- Covers the circuit board and wiring on the front of a sanding head, and moves with it. 200 a year.
- Datum: front face of the carriage plate, its centre line, and the top of the spindle block; heights upward.
- The carriage is 156 mm wide and 10 mm thick, with its top at 135 mm. M4 threads enter both its sides 5 mm behind the front face, at heights 12 and 114.
- The spindle block comes up through the hood's underside: 114 mm wide, front at 132 mm. Its feet are 150 mm wide and 12 mm thick.
- A foam filter, 5 mm thick, lies on top of the spindle block and reaches the hood's walls. It shuts the underside against dust.
- A fixed disc hangs 17 mm above the carriage's top, and the head floats up 10 mm.
- Display, 54 x 20 mm, in the front at height 82.
- The electronics give off a few watts and need vents, backed by foam filters.
- 200 V wiring inside, wood dust outside: it must not feed a fire.

PC-ABS of grade V0 puts itself out, insulates and takes knocks. The hood is one moulding with 3 mm walls, open at the back, which slides over the carriage with 0.4 mm a side at its open edge. The walls lean in, which leaves 0.28 mm a side at the carriage's front face, and a moulding this wide varies by about 0.15 mm a side. With 0.15 mm at the open edge only 0.03 mm would be left there, and a narrow hood wouldn't go on. The wide part of the notch clears the carriage by 0.45 mm a side at the same place. The screws draw the walls in against the carriage. At 200 a year the mould has to be kept simple, and it is the main cost.

The mould opens along the hood's depth, so all walls lean 0.6° toward the front. The notch for the spindle block clears it by 1 mm and steps out round the feet. Its sides open 3° toward the back, so the mould's halves meet there without scraping. Vents and side holes need slides.

Height is tight. The top stands 3.3 mm above the carriage, so 3.7 mm remain under the disc when the head is fully up.

Each side has a vent of 76 x 3 mm, with a small louvre above it to shed falling dust. The four screw heads bear on flat seats, cut about 0.2 mm into the leaning walls.

The model, in build123d:

```python
"""Hood. x runs forward and z up; the brief's datum lies at x = 33, y = 0, z = -180."""

import math
from dataclasses import dataclass, replace
from build123d import *

STOCK = 3
CLEARANCE = {3: 3.4, 4: 4.5, 5: 5.5, 6: 6.6, 8: 9, 10: 11, 12: 13.5}
COUNTERBORE = {3: 6.5, 4: 8, 5: 10, 6: 11, 8: 14}
CARRIAGE_X, CARRIAGE_W, CARRIAGE_Z = (23, 33), 156, (-45, -290)
SPINDLE_X = 108
BLOCK_W = 114
BLOCK_FEET = 12
HOOD_X, HOOD_Z, HOOD_WALL, HOOD_DRAFT = 183, -188, 3, 0.6
SHUT_OFF = 3  # degrees by which the notch in the hood's floor opens toward the back, where the mould's halves meet
DISPLAY, DISPLAY_Z, VENT, VENT_AT = (54, 20), -98, (76, 3), (107, -108)


def point(axis, level, spot=(0, 0)):
    """A point at that level along X, Y or Z; spot holds the other two coordinates, in their order."""
    return Vector(*spot[:"XYZ".index(axis)], level, *spot["XYZ".index(axis):])


def plane(axis, level):
    return {"X": Plane.YZ.offset(level), "Y": Plane.XZ.offset(-level), "Z": Plane.XY.offset(level)}[axis]


def toward(axis, sign, level, spot=(0, 0), turn=0):
    """The place of a round part whose own z runs along that axis."""
    across = (0, 1, 0) if axis == "X" else (1, 0, 0)
    return Location(Plane(point(axis, level, spot), x_dir=across, z_dir=point(axis, sign))) * Rot(0, 0, turn)


def rounded_face(axis, level, corners, r):
    face = Face(Wire.make_polygon([point(axis, level, c) for c in corners]))
    return face.fillet_2d(r, face.vertices()) if r else face


def grid(w, h, spot=(0, 0), turn=0):
    """The four corners of a rectangle."""
    corners = [Vector(a * w / 2, b * h / 2).rotate(Axis.Z, turn) for a, b in ((1, 1), (-1, 1), (-1, -1), (1, -1))]
    return [(spot[0] + c.X, spot[1] + c.Y) for c in corners]


def slab(axis, start, end, size, spot=(0, 0), r=0, turn=0, draft=0):
    """A rectangular block from start to end, with corner radius r; with draft it narrows from its start."""
    first = rounded_face(axis, start, grid(*size, spot, turn), r)
    if not draft:
        return Solid.extrude(first, point(axis, end - start))
    less = abs(end - start) * math.tan(math.radians(draft))
    last = rounded_face(axis, end, grid(size[0] - 2 * less, size[1] - 2 * less, spot, turn), r)
    return Solid.make_loft([first.outer_wire(), last.outer_wire()], ruled=True)


@dataclass(frozen=True)
class Cut:
    """Machined features of one kind (face, seat, journal, drill, ream, tap), sunk along an axis from mouth to floor at each spot."""
    kind: str
    axis: str
    mouth: float
    floor: float
    d: float | tuple  # a pair for a rectangle
    spots: tuple
    head: tuple = (0, 0)  # counterbore: across, deep
    edge: float = 0  # a seat's lead-in, or a rectangle's corner radius
    pitch: float = 0
    thread: float = 0  # of the screws that go through

    @property
    def out(self):
        return math.copysign(1, self.mouth - self.floor)

    def solids(self):
        for spot in self.spots:
            if isinstance(self.d, tuple):
                yield slab(self.axis, self.mouth, self.floor, self.d, spot, self.edge)
                continue
            deep, (head, sunk), r = abs(self.mouth - self.floor), self.head, self.d / 2
            side = [(head / 2, 0), (head / 2, -sunk), (r, -sunk)] if head else [(r + self.edge, 0), (r, -self.edge)] if self.edge else [(r, 0)]
            side.append((r, -deep))
            if self.kind == "tap":
                side += [(r - self.pitch / 2, -deep), (r - self.pitch / 2, -deep - 2 * self.pitch)]
            if self.kind == "ream":
                side += [(r - 0.15, -deep), (r - 0.15, -deep - 1)]
            back = 0
            if self.kind == "journal":
                side[0], back = (r - self.edge, 0), r + 4 * STOCK
            half = Face(Wire.make_polygon([(x, 0, z) for x, z in ((back, 0), *side, (back, side[-1][1]))]))
            yield toward(self.axis, self.out, self.mouth, spot) * Solid.revolve(half, 360, Axis.Z)

    def seats(self):
        """Where a screw's head, or a fitting's shoulder, bears."""
        return [toward(self.axis, self.out, self.mouth - self.out * self.head[1], spot) for spot in self.spots]


def bolted(axis, mouth, floor, m, spots, sunk=0):
    """Clearance holes for screws of thread m, counterbored if sunk."""
    return Cut("drill", axis, mouth, floor, CLEARANCE[m], tuple(spots), (COUNTERBORE[m], sunk) if sunk else (0, 0), thread=m)


def remove(*solids):
    add(list(solids), mode=Mode.SUBTRACT)


HOOD_BOLTS = [(sum(CARRIAGE_X) / 2, z) for z in (-66, -168)]
BLOCK_FRONT = SPINDLE_X + BLOCK_W / 2
HOOD_BACK, HOOD_HALF, HOOD_TOP = CARRIAGE_X[0] - 1, CARRIAGE_W / 2 + HOOD_WALL + 0.4, CARRIAGE_Z[0] + HOOD_WALL + 0.3  # the draft leaves 0.28 of the 0.4 at the carriage's front
HOOD_SCREWS = [replace(bolted("Y", s * (HOOD_HALF + 1), s * (HOOD_HALF - 4), 4, HOOD_BOLTS), head=(8.5, 1.3)) for s in (1, -1)]


def hood_form(inset):
    """The hood's outside, or with inset its inside; it narrows toward the front by the mould's draft."""
    lean, half = math.tan(math.radians(HOOD_DRAFT)), HOOD_HALF - inset
    back, front = lean * HOOD_BACK, lean * (HOOD_X - HOOD_BACK)
    with BuildPart() as part:
        with BuildSketch(plane("Z", HOOD_Z - 1)) as plan:
            Polygon((0, -half - back), (HOOD_X - inset, front - half), (HOOD_X - inset, half - front), (0, half + back), align=None)
            fillet(plan.vertices().group_by(Axis.X)[-1], 10 - inset)
        extrude(amount=HOOD_TOP - HOOD_Z + 2)
        with BuildSketch(plane("Y", 0)):
            Polygon((0, HOOD_Z + inset - back), (HOOD_X, HOOD_Z + inset + front), (HOOD_X, HOOD_TOP - inset - front), (0, HOOD_TOP - inset + back), align=None)
        extrude(amount=HOOD_HALF + 1, both=True, mode=Mode.INTERSECT)
        fillet(part.faces().sort_by(Axis.Z)[-1].edges().sort_by(Axis.X)[1:], 4.5 - inset)
        if inset:
            fillet(part.faces().sort_by(Axis.Z)[0].edges().sort_by(Axis.X)[1:], HOOD_WALL / 2)  # between floor and walls
    return part.part


def hood_notch():
    """The opening in the floor, which fits round the spindle block and steps out round its feet and the carriage."""
    lean, front, step = math.tan(math.radians(SHUT_OFF)), BLOCK_FRONT + 1, CARRIAGE_X[1] + BLOCK_FEET + 9
    narrow, wide = BLOCK_W / 2 + 1, CARRIAGE_W / 2 - 0.65
    side = [(front, narrow), (step, narrow + lean * (front - step)), (step, wide), (0, wide + lean * step)]
    with BuildPart() as part:
        with BuildSketch(plane("Z", HOOD_Z + 2 * HOOD_WALL)):
            Polygon(*side, *[(x, -y) for x, y in side[::-1]], align=None)
        extrude(amount=-20)
    return part.part


def hood_window():
    return slab("X", HOOD_X - 5, HOOD_X + 1, DISPLAY, (0, DISPLAY_Z), 2)


with BuildPart() as part:
    add(hood_form(0))
    add([slab("Y", s * (HOOD_HALF - 2), s * (HOOD_HALF + 2), (VENT[0] + 6, 3.4), (VENT_AT[0], VENT_AT[1] + 4), 1.4) for s in (1, -1)])  # a louvre over each vent
    remove(hood_form(HOOD_WALL), hood_notch(), hood_window(), *[slab("Y", s * 70, s * 90, VENT, VENT_AT, 1.4) for s in (1, -1)])
    split(bisect_by=plane("X", HOOD_BACK))
    remove(*[hole for screws in HOOD_SCREWS for hole in screws.solids()])

result = part.part
```
